Behind two wet stations, a wall parts the tanks from an exhaust room that draws about 850 m³/h at −200 Pa. From its lower left corner, the wall fills 1120 mm across and 699 mm up. The stations' middles are at x 200 and 600, and a deck lies between heights 574 and 589. Fumes must be caught both above and below it.

Pipes cross at (x, height): 20 mm at (25, 259), (385, 259), (525, 74) and (400, 21); 32 mm at (200, 329) and (488, 54); 50 mm at (260, 339) and (480, 339). A relief hose, 6 mm outside and 4 mm inside, blows in at (160, 249). Partitions and deck are welded to the wall. It meets water splashes and alcohol vapour. Yearly need: 12.

PP sheet, 10 mm thick, stands up to water and alcohol vapour, costs far less than a fluoropolymer, and takes hot-gas welds from the partitions and deck. It is routed in one setting, so slots and pipe holes keep their places to each other.

Each station gets four slots of 300 × 16 mm. One, at height 459, draws from under the deck. Three, at 617, 645 and 673, draw from behind the tank, where the fumes come over the rim.

The eight slots open about 0.038 m². If all 0.236 m³/s came through them, the air would move at 6.2 m/s and lose roughly 65 Pa, a third of the suction. That is enough to share the flow evenly between the stations.

Slot corners are rounded to 6 mm, which a router can cut. Pipe holes are 0.4 mm over the pipe: it slides through, yet little air leaks past. The relief hole is drilled 8.8 mm right through and tapped G1/8, for a PP hose fitting. In a plain 4 mm hole nothing would hold the hose: it could blow off and let alcohol vapour out among the tanks.

CAD program (CadQuery, mm):

```python
"""Solvent plenum front.

Places are the machine's: seen from the tanks, the wall's lower left corner lies at x 2800, z 161, and its front face at y 680.
"""

import cadquery as cq


def row(count, pitch, middle=0):
    return [middle + pitch * (k - (count - 1) / 2) for k in range(count)]


LENGTH = 4000
SKIRT_Z = 100
MIDDLE = LENGTH / 2
WALL_T = 1
TUBE = 50
PAD_T = 10
FLOOR_Z = SKIRT_Z + PAD_T + TUBE + WALL_T
STATION = 400
MODULES = row(4, 2 * STATION, MIDDLE)
WASH_X = MODULES[-1] - STATION / 2
DRYER_X = MODULES[-1] + STATION / 2
PLATE = 10
CORNER_R = 6
PLENUM_Y = 680
PLENUM_Z = 860
PLENUM_X = (2800, 3920)
KERB_Z = 230
EXHAUST_SLOT, LOW_SLOT_Z = (300, 16), 620
TANK_X_OUT = 260 / 2 + PLATE
PIPE_D = 20
NIPPLE_L = 40
DRAIN_D = 32
SLEEVE_D = 50
WATER_Z = 420
VALVE_PORT = 35
SPRAY_X = -175
DRYER_Z = 320
DRYER_FILL_X = -TANK_X_OUT - NIPPLE_L - VALVE_PORT
DRYER_DRAIN_AT = (-75, DRYER_Z - PLATE - NIPPLE_L - VALVE_PORT)
STANDPIPE_X = -112
SPILL_Z = 215
WASH_DRAIN_Z = 490
RELIEF_VENT = (WASH_X - 40, KERB_Z + 180)
RELIEF_DRILL = 8.8  # tapped G1/8 for the relief hose's fitting
CABLE_SLEEVE_X = -140
HOSE_SLEEVE_X = 80
SLEEVE_Z = 500
PLAY = 0.4

# Diameter and (x, z) places of the straight pipes that cross the plate
LINES = {
    "Water pipe": (PIPE_D, [(DRYER_X + DRYER_FILL_X, WATER_Z)]),
    "Water branch": (PIPE_D, [(WASH_X + SPRAY_X, WATER_Z)]),
    "Dryer drain pipe": (PIPE_D, [(DRYER_X + DRYER_DRAIN_AT[0], DRYER_DRAIN_AT[1])]),
    "Tail pipe": (DRAIN_D, [(WASH_X, WASH_DRAIN_Z), (DRYER_X + STANDPIPE_X, SPILL_Z)]),
    "Tray drain pipe": (PIPE_D, [(MODULES[-1], 182)]),
    "Cable sleeve": (SLEEVE_D, [(MODULES[-1] + u, SLEEVE_Z) for u in (CABLE_SLEEVE_X, HOSE_SLEEVE_X)]),
}


def holes(places, d):
    return (
        cq.Workplane("XZ", origin=(0, PLENUM_Y, 0))
        .pushPoints(places)
        .circle(d / 2)
        .extrude(-PLATE)
    )


front = cq.Workplane("XY", origin=(PLENUM_X[0], PLENUM_Y, FLOOR_Z)).box(
    PLENUM_X[1] - PLENUM_X[0], PLATE, PLENUM_Z - FLOOR_Z, centered=False
)

for d, places in LINES.values():
    front = front.cut(holes(places, d + PLAY))

# At each station one slot draws from under the deck, and three from behind the tank.
slot = (
    cq.Workplane("XY")
    .box(EXHAUST_SLOT[0], PLATE, EXHAUST_SLOT[1], centered=(True, False, True))
    .edges("|Y")
    .fillet(CORNER_R)
)
for x in (WASH_X, DRYER_X):
    for z in [LOW_SLOT_Z, *row(3, 28, 806)]:
        front = front.cut(slot.translate((x, PLENUM_Y, z)))

result = front.cut(holes([RELIEF_VENT], RELIEF_DRILL))
```
